This part holds one driven wheel of an indoor robot and lets it move 13 mm up and 10 mm down. Measured from the axle, two linear bearings, 28 mm outside and 70 long, run on upright posts 48 mm before and behind it, in a plane 50 mm inboard of the tyre's middle. The axle is 16 mm thick with two flats 12 apart over 20 mm; its shoulder lies 32 mm inboard of the tyre's middle, and an M16 nut 24 across flats follows the flats. A 26 mm coil spring presses down midway between the posts, its foot 23.5 mm above the axle. Rubber rings of 34 mm round the posts end the travel; at rest their faces are 1.5 mm below and 91.5 mm above the axle. Between 4.5 and 12.5 mm below the axle, the part passes a floor opening 56 mm long. The tyre carries 234 N at rest and 290 N fully up; motor torque peaks at 12 N m. The yearly need is 400.

Bearings, spring and axle must stay true to each other, so I mill one block of 6061. The body is 132 mm long, 70 high and 36 thick. That height puts its end faces 10 and 13 mm from the rubber rings, and the thickness gives the rings a full seat.

The bearing bores are 28.04 mm. The bearings are bonded in, because a tight fit would pinch their balls. About 4 mm of wall remains beside them. The spring stands in a pocket 27.5 mm wide and 55 deep, which keeps the unit low.

Only a 40 mm tongue reaches down through the floor opening. Its slot, 12.1 mm wide, is open below, so the wheel goes in from underneath and the load seats the slot's end on the axle. For that the slot's corner rounds are only 2.5 mm: rounds of 3.5 mm would meet the edges of the axle's flats first and hold the end 0.2 mm off. The tongue is 20 mm thick, as long as the flats. At 12 N m each half flat takes about 1.7 kN on 106 mm², or 16 MPa. A recess 56 mm wide leaves room for a socket on the nut.

The model, in build123d:

```python
"""Wheel carrier. Origin on the axle, y up, z toward the robot's middle. The axle's flats sit in the slot of the tongue."""

from build123d import *

PLATE_Z = 70
PLATE_T = 8
FLOOR = PLATE_Z + PLATE_T
WHEEL_R = 82.5
AXLE_D = 16
AXLE_FLATS = 12
CARRIER_T = 36
TONGUE_W = 40
TONGUE_T = 20
DROOP = 10
STOP_T = 3
GUIDE_Y = 48
BUSH_D = 28
BUSH_L = 70
BUSH_PLAY = 0.04
CARRIER_Z = FLOOR + STOP_T + DROOP
SPRING_Z = 106
SPRING_D = 26
MAX = Align.MAX
MID = Align.CENTER
DOWN = (MID, MID, MAX)
BELOW = (0, 0, -1)


def both(x, y): return [(-x, y), (x, y)]


def facing(point, way, x_dir=None):
    """A place whose z points along way."""
    return Plane(point, x_dir=x_dir, z_dir=way).location


def holes(where, points, diameter, depth):
    with Locations(where):
        with Locations(*points):
            Cylinder(diameter / 2, depth, align=DOWN, mode=Mode.SUBTRACT)


def rounded_polygon(points, radius):
    with BuildSketch(mode=Mode.PRIVATE) as shape:
        with BuildLine():
            Polyline(*points, close=True)
        make_face()
        fillet(shape.vertices(), radius)
    return shape.sketch


def mirrored(points):
    """The whole outline from its right half."""
    return points + [(-x, y) for x, y in points[::-1]]


def level(z): return Pos(0, 0, z)


def carrier_outline():
    low, half = CARRIER_Z - WHEEL_R, GUIDE_Y + CARRIER_T / 2
    with BuildSketch(mode=Mode.PRIVATE) as outline:
        Polygon(*mirrored([(TONGUE_W / 2, -17), (TONGUE_W / 2, low), (half, low), (half, low + BUSH_L)]), align=None)
        fillet(outline.vertices().filter_by_position(Axis.X, -TONGUE_W, TONGUE_W), 8)
    return outline.sketch


def notch(width, top, radius):
    """Open toward -y, past the tongue's end."""
    return rounded_polygon(mirrored([(width / 2, -27), (width / 2, top)]), radius)


def axle_slot(): return notch(AXLE_FLATS + 0.1, AXLE_D / 2, 2.5)  # its rounds clear the edges of the axle's flats


def nut_room(): return notch(TONGUE_W + 16, 19, 8)


CARRIER_TOP = facing((0, CARRIER_Z + BUSH_L - WHEEL_R, 0), (0, 1, 0), (1, 0, 0))
SPRING_POCKET = (SPRING_D + 1.5, CARRIER_Z + BUSH_L - SPRING_Z)

with BuildPart() as carrier:
    extrude(carrier_outline(), CARRIER_T / 2, both=True)
    extrude(level(CARRIER_T / 2) * nut_room(), CARRIER_T - TONGUE_T, dir=BELOW, mode=Mode.SUBTRACT)
    extrude(axle_slot(), CARRIER_T, both=True, mode=Mode.SUBTRACT)
    holes(CARRIER_TOP, both(GUIDE_Y, 0), BUSH_D + BUSH_PLAY, BUSH_L)  # the bearings are bonded with retaining compound: a tight seat would pinch their balls
    chamfer(carrier.edges().filter_by(GeomType.CIRCLE).group_by(Axis.Y)[-1], 0.5)
    holes(CARRIER_TOP, [(0, 0)], *SPRING_POCKET)

result = carrier.part
```
